- Carries four reagent tanks in a stainer's drawer; 400 a year.
- Datum, mm: x from the drawer's middle, y back from its closed front, z up from the bench.
- Tanks: body 144 × 64 where they hang, centres at x ±83, y 70 and 138. They hang by ears at both ends, 9 long and 44 wide, resting at z = 249. Total 45 N.
- Ball slides: inner faces at x = ±167.3, M4 threads at y = 66 and 166, z = 210.
- Drawer front: back face at y = 2, with M4 studs at x ±130, z = 272, on weld collars 5.5 in diameter. It must shift 0.5 mm each way to even out the gaps.
- Handle: two M4 screws from behind at x ±44, z = 326; pull up to 20 N.
- Wetted by ethanol, xylene, stains and water.

Tank ears, slides and drawer front need faces in three directions, and one folded sheet offers them all. It is 2 mm stainless 316, laser cut, bent and passivated, because it gets wet with every reagent.

The sides fold down 53 mm and bolt to the slides. The front folds up to z = 334 behind the drawer front. The handle's screws clamp both sheets, so the pull goes straight into the tray. A 20 N pull 77 mm above the deck bends the 300 mm wide upright with 20 × 77 / 200 = 8 MPa. A short lip stiffens the rear.

The four slots are 145.2 × 65.2 mm, 1.2 mm larger than the tanks. Only 2.8 mm of metal remains between front and rear slots. That is acceptable because the ears rest at the slots' ends, where 20.8 mm remains in the middle and 11.7 mm at each side.

Holes of 6.5 mm around the studs' 5.5 mm collars let the front shift by 0.5 mm each way.

CAD program (OpenSCAD, mm):

```openscad
// Drawer tray.

$fn = 96;

T = 2;  // sheet of the cabinet and the wet parts
FRAME_W = 364;
SLIDE_Y = 4;
SLIDE_T = 12.7;
SLIDE_Z = 210;
TRAY_HALF = FRAME_W / 2 - T - SLIDE_T;
HANDLE_PITCH = 88;
HANDLE_Z = 326;
DECK = 249;
TANK_L = 144;
TANK_W = 64;
SLOT_PLAY = 1.2;
TRAY_PLACES = [for (y = [70, 138], x = [-83, 83]) [x, y]];
BOTH = [-1, 1];
DRAWER_RAIL_HOLES = [62, 162];
eps = 0.01;

low = SLIDE_Z - 14;

// Unit normal to the left of the way from a to b.
function left(a, b) = [a.y - b.y, b.x - a.x] / norm(b - a);

// The line moved k to its left, with an arc at each right-angled bend.
function face(line, k, t, r) =
    let (n = len(line) - 1,
         lefts = [for (i = [0:n - 1]) left(line[i], line[i + 1])])
    [for (i = [0:n])
        if (i == 0 || i == n)
            line[i] + k * lefts[min(i, n - 1)]
        else
            let (before = lefts[i - 1],
                 after = lefts[i],
                 c = cross(before, after) > 0 ? t + r : -r)
            for (j = [0:$fn / 4])
                let (a = 360 * j / $fn)
                line[i] + c * (before + after)
                    + (k - c) * (cos(a) * before + sin(a) * after)];

// Sheet folded along a line; the metal lies to the left of the line.
module bent(line, t = T, r = T) {
    near = face(line, 0, t, r);
    far = face(line, t, t, r);
    polygon(concat(near, [for (i = [len(far) - 1:-1:0]) far[i]]));
}

// An outline of (x, z), extruded along Y.
module prism_y(start, end) {
    translate([0, end, 0])
        rotate([90, 0, 0])
            linear_extrude(end - start)
                children();
}

// An outline of (y, z), extruded along X.
module prism_x(start, end) {
    translate([start, 0, 0])
        rotate([90, 0, 90])
            linear_extrude(end - start)
                children();
}

module tank_slots(places) {
    for (p = places)
        translate([p.x, p.y, DECK - T - eps])
            linear_extrude(T + 2 * eps)
                offset(r = 5)
                    square([TANK_L + SLOT_PLAY - 10, TANK_W + SLOT_PLAY - 10], center = true);
}

module tray_screws(d, depth = 12) {
    for (s = BOTH, y = DRAWER_RAIL_HOLES)
        translate([s * (TRAY_HALF - T - eps), SLIDE_Y + y, SLIDE_Z])
            rotate([0, s * 90, 0])
                cylinder(d = d, h = depth);
}

// A pair of holes through the front, at x either side of the middle.
module front_holes(d, x, z, depth = 12) {
    for (s = BOTH)
        translate([s * x, 2 * T + eps, z])
            rotate([90, 0, 0])
                cylinder(d = d, h = depth);
}

module tray() {
    difference() {
        union() {
            prism_y(8, 182)
                bent([[TRAY_HALF, low], [TRAY_HALF, DECK], [-TRAY_HALF, DECK], [-TRAY_HALF, low]]);
            prism_x(-150, 150)
                bent([[188, DECK - 16], [188, DECK], [2 * T, DECK], [2 * T, HANDLE_Z + 8]]);
        }
        tank_slots(TRAY_PLACES);
        tray_screws(4.5);
        front_holes(4.5, HANDLE_PITCH / 2, HANDLE_Z);  // handle screws
        front_holes(6.5, 130, 272);  // front studs
    }
}

tray();
```
